- Purpose: fill the gap between a drone's boom and the wing above it, and close it smoothly behind the wing.
- Datum: the boom's axis, at the rear face of the saddle that holds the boom.
- Boom: oval tube, 56 mm wide and 72 mm high, running straight aft. The fairing is fixed to it.
- Wing: flat underside 49 mm above the axis; its trailing edge is 125 mm aft.
- Another fairing lies in front of the saddle, so both should look like one line.
- Only air loads, up to 25 m/s; rain, and sun to 70 °C.
- Two per aircraft, 80 a year. Tooling money is scarce.

Nothing but air loads this cover, so it can be a thin shell. Its section changes from nearly square under the wing to the boom's own oval, a shape that bends both ways. Sintered PA12 needs no mould for 80 a year, and 1.5 mm of wall is stiff enough to handle, fill and paint.

The shell covers only the boom's upper half, so it is set on from above and bonded along both sides. Under the wing its top is 48.6 mm above the axis, which leaves 0.4 mm below the wing's skin.

The full height continues as far as the trailing edge, 125 mm aft of the saddle. Then the top sinks over another 120 mm until the shell lies close on the boom. The whole piece is 244.4 mm long, with 0.3 mm of air at the saddle.

The part in FreeCAD (millimetres):

```python
"""Rear fairing.

The boom's axis is the y axis, y runs forward and z up. The saddle's rear face, the brief's datum, lies at y = -245.
"""

import math
import FreeCAD as App
import Part
from FreeCAD import Vector

SIDES = (1, -1)
BOND = 0.15  # glue line
SEAM = 0.3  # gap between neighbouring shells
SPAR_Y = -75
SADDLE_Y = (SPAR_Y, -235)
BOOM_W = 28
BOOM_H = 36
SADDLE_T = 20
FAIRING_WALL = 1.5
FAIRING_ROWS = (  # y, rise over the boom, fullness
    (-490, 0, 2), (-445, 2, 2.2), (-405, 7, 3), (-370, 10.5, 4.5), (-300, 10.5, 5), (-50, 10.5, 5),
    (0, 11, 4.5), (50, 18.5, 3.2), (90, 13, 2.6), (130, 4, 2.2), (175, 0, 2))


def tan(degrees):
    return math.tan(math.radians(degrees))


def spline(points, ways):
    """A cubic through at least four points at the parameters 0, 1, 2..., with the given end derivatives."""
    last = len(points) - 1
    first_pole = points[0] + ways[0] * (1 / 3)
    last_pole = points[-1] - ways[1] * (1 / 3)
    sums, factors = [first_pole], [0]
    for k in range(1, last):
        a = 3 if k == 1 else 2
        b = 7 if k in (1, last - 1) else 8
        c = 3 if k == last - 1 else 2
        pivot = b - a * factors[-1]
        sums.append((points[k] * 12 - sums[-1] * a) * (1 / pivot))
        factors.append(c / pivot)
    poles = [points[-1], last_pole]
    for k in range(last - 1, 0, -1):
        poles.append(sums[k] - poles[-1] * factors[k])
    poles += [first_pole, points[0]]
    poles.reverse()
    curve = Part.BSplineCurve()
    curve.buildFromPolesMultsKnots(poles, [4] + [1] * (last - 1) + [4], [float(k) for k in range(last + 1)], False, 3)
    return curve.toShape()


def arch(y, half, mid, high, power, draft):
    """Half an outline across Y, from the widest line over the top (or under the bottom) and back to it."""
    lean = min(tan(draft) * abs(high), 0.6 * half)
    turns = [k * math.pi / 200 for k in range(201)]
    rise = [abs(math.sin(t)) ** (2 / power) if 0 < k < 200 else 0 for k, t in enumerate(turns)]
    fine = [((half - lean * r) * math.copysign(abs(math.cos(t)) ** (2 / power), math.cos(t)), mid + high * r) for t, r in zip(turns, rise)]
    run = [0]
    for a, b in zip(fine, fine[1:]):
        run.append(run[-1] + math.dist(a, b))
    points = [fine[0]]
    for k in range(1, 16):
        s = run[-1] * k / 16
        i = max(j for j, r in enumerate(run) if r <= s)
        points.append([a + (b - a) * (s - run[i]) / (run[i + 1] - run[i]) for a, b in zip(fine[i], fine[i + 1])])
    ways = [Vector(-lean, 0, way * high).normalize() * (run[-1] / 16) for way in SIDES]
    return spline([Vector(x, y, z) for x, z in (*points, fine[-1])], ways)


def ring(row, draft=0):
    y, half, bottom, mid, top, below, above = row
    return Part.Wire([arch(y, half, mid, top - mid, above, draft), arch(y, half, mid, bottom - mid, below, draft)])


def faired(rows, count):
    """Rows at even steps, on curves that pass through the given ones and never overshoot them."""
    steps = [math.hypot(b[0] - a[0], max(abs(v - u) for u, v in zip(a[1:5], b[1:5]))) for a, b in zip(rows, rows[1:])]
    rates = [[(v - u) / h for u, v in zip(a, b)] for a, b, h in zip(rows, rows[1:], steps)]
    slopes = [rates[0], *([2 * p * q / (p + q) if p * q > 0 else 0 for p, q in zip(a, b)] for a, b in zip(rates, rates[1:])), rates[-1]]
    out = []
    for i in range(count):
        s, k = i * sum(steps) / (count - 1), 0
        while k < len(steps) - 1 and s > steps[k]:
            s, k = s - steps[k], k + 1
        t, h = s / steps[k], steps[k]
        out.append([(1 + 2 * t) * (1 - t) ** 2 * a + t * (1 - t) ** 2 * h * p + t * t * (3 - 2 * t) * b + t * t * (t - 1) * h * q
                    for a, b, p, q in zip(rows[k], rows[k + 1], slopes[k], slopes[k + 1])])
    return out


def inward(rows, wall, open_end):
    """The rows of the room inside a wall. It runs past the open end: -1 the rear, 1 the front, 0 both."""
    out = []
    for k, row in enumerate(rows):
        before, after = rows[max(k - 1, 0)], rows[min(k + 1, len(rows) - 1)]
        slope = [(b - a) / (after[0] - before[0]) for a, b in zip(before, after)]
        end = -1 if k == 0 else 1 if k == len(rows) - 1 else None
        shift = wall * slope[1] / math.hypot(1, slope[1]) if end is None else end * (0.5 if open_end in (0, end) else -wall)
        out.append([v + rate * shift + way * wall * math.hypot(1, rate) for v, rate, way in zip(row, slope, (0, -1, 1, 0, -1, 0, 0))])
    return out


def hull(rows, draft=0):
    return Part.makeLoft([ring(row, draft) for row in rows], True, False, False, 8)


def fairing_shell():
    rows = faired([(y, BOOM_W + BOND, -BOOM_H, 0, BOOM_H + 2 * SEAM + rise, 2, full) for y, rise, full in FAIRING_ROWS], 40)
    outside = [(y, half + FAIRING_WALL, bottom - FAIRING_WALL, mid, top + FAIRING_WALL, *full) for y, half, bottom, mid, top, *full in rows]
    return hull(outside).cut(hull(inward(rows, 0, 0)))


y0 = FAIRING_ROWS[0][0]
y1 = SADDLE_Y[1] - SADDLE_T / 2

cover = fairing_shell().common(Part.makeBox(100, y1 - y0 - 2 * SEAM, 100, Vector(-50, y0 + SEAM, 0.5)))

result = cover
Part.show(result)
```
